- Job: sucks a wafer's sticky film down round one 6 x 6 mm chip while four needles push the chip up from below.
- Datum: top of the carrying block, z = 0, on the needle axis. The block has a centring recess 18 mm across and 2.5 deep, three M3 threads on a 29 mm circle, and a 2.8 mm vacuum hole 5.5 mm off axis.
- The film's underside is at z = 89. Chips lie at 6.25 mm pitch.
- Needles: 0.7 mm thick, in a 2 mm square, in a 5 mm rod. The rod may stand at any angle.
- A rubber ring 16 x 1 seals against the film.
- Room: a ring of 228 mm bore moves about from z = 15 upward; its centre comes up to 97 mm off the axis.
- Vacuum -0.8 bar; the film slides over the top. 12 a year.

Everything that matters is round and coaxial, so I turn it from stainless steel, which keeps a smooth top under the sliding film.

At the outermost chip the moving ring leaves 114 - 97 = 17 mm beside the axis. The barrel is therefore only 20 mm across. The 38 mm flange is 4 mm high and its three screw heads reach 7 mm, below the ring. A 17.97 mm spigot centres it in the recess, and the 14 mm bore uncovers the vacuum hole.

The top carries a boss 5.4 mm across and 0.3 mm high, ending 0.1 mm under the film. It is smaller than the chip, so the film drops away at the chip's edges and starts to peel there. Eight 1 mm holes round it pull the film down, inside the groove for the rubber ring.

The needles sweep a circle of 3.5 mm, so one 4 mm opening passes them at any angle.

The model, in OpenSCAD:

```openscad
// Ejector housing. Centred by its spigot; all four needles pass one opening, at whatever angle their chuck stands.
// Here z = 0 lies 100 mm below the top of the carrying block, on the needle axis.

$fn = 96;
eps = 0.01;

CLEAR_M3 = 3.4;

TUBE = 80;
BEARER_Z = 460;
PAD_T = 12;
ISOLATOR_H = 98;
GRANITE_T = 250;
TABLE_Z = BEARER_Z + TUBE + PAD_T + ISOLATOR_H + GRANITE_T;
SEAT_Z = 1089;
DIE = 6;
EJECTOR_TOP = SEAT_Z - TABLE_Z - 0.1;
EJECTOR_STEP = 0.3;
EJECTOR_BLOCK_Z = [50, 100];
HOUSING_SCREWS = [29, 3];       // pitch circle diameter, count
NEEDLE_HOLE = 1;
SEAL_GROOVE = [15, 18.2, 0.8];  // inner diameter, outer diameter, depth
NEEDLE_WINDOW = 4;
HOUSING_SPIGOT = [18, 2.5];
SPIGOT_PLAY = 0.03;

spigot = HOUSING_SPIGOT[0] - SPIGOT_PLAY;
foot = EJECTOR_BLOCK_Z[1] - HOUSING_SPIGOT[1] + 0.5;
base = EJECTOR_BLOCK_Z[1];
rim = EJECTOR_TOP - EJECTOR_STEP;
inner = SEAL_GROOVE[0];
outer = SEAL_GROOVE[1];
depth = SEAL_GROOVE[2];

// A ring of holes from z upwards, open at both ends.
module holes(d, pitch, count, z, length) {
    for (k = [0 : count - 1])
        rotate([0, 0, k * 360 / count])
            translate([pitch / 2, 0, z - eps])
                cylinder(d = d, h = length + 2 * eps);
}

// Revolves a profile of [diameter, z] about z.
module turned(profile) {
    rotate_extrude()
        polygon([for (p = profile) [p[0] / 2, p[1]]]);
}

difference() {
    turned([
        [14, foot], [spigot, foot], [spigot, base], [38, base],
        [38, base + 4], [20, base + 4], [20, rim], [DIE - 0.6, rim],
        [DIE - 0.6, EJECTOR_TOP], [NEEDLE_WINDOW, EJECTOR_TOP],
        [NEEDLE_WINDOW, rim - 2], [14, rim - 2]
    ]);

    // Seal groove
    turned([
        [inner, rim + eps], [inner, rim - depth],
        [outer, rim - depth], [outer, rim + eps]
    ]);

    // Vacuum holes round the boss
    holes(NEEDLE_HOLE, 8, 8, EJECTOR_TOP - 3, 3);

    // Clearance holes for the housing screws
    holes(CLEAR_M3, HOUSING_SCREWS[0], HOUSING_SCREWS[1], base, 4);
}
```
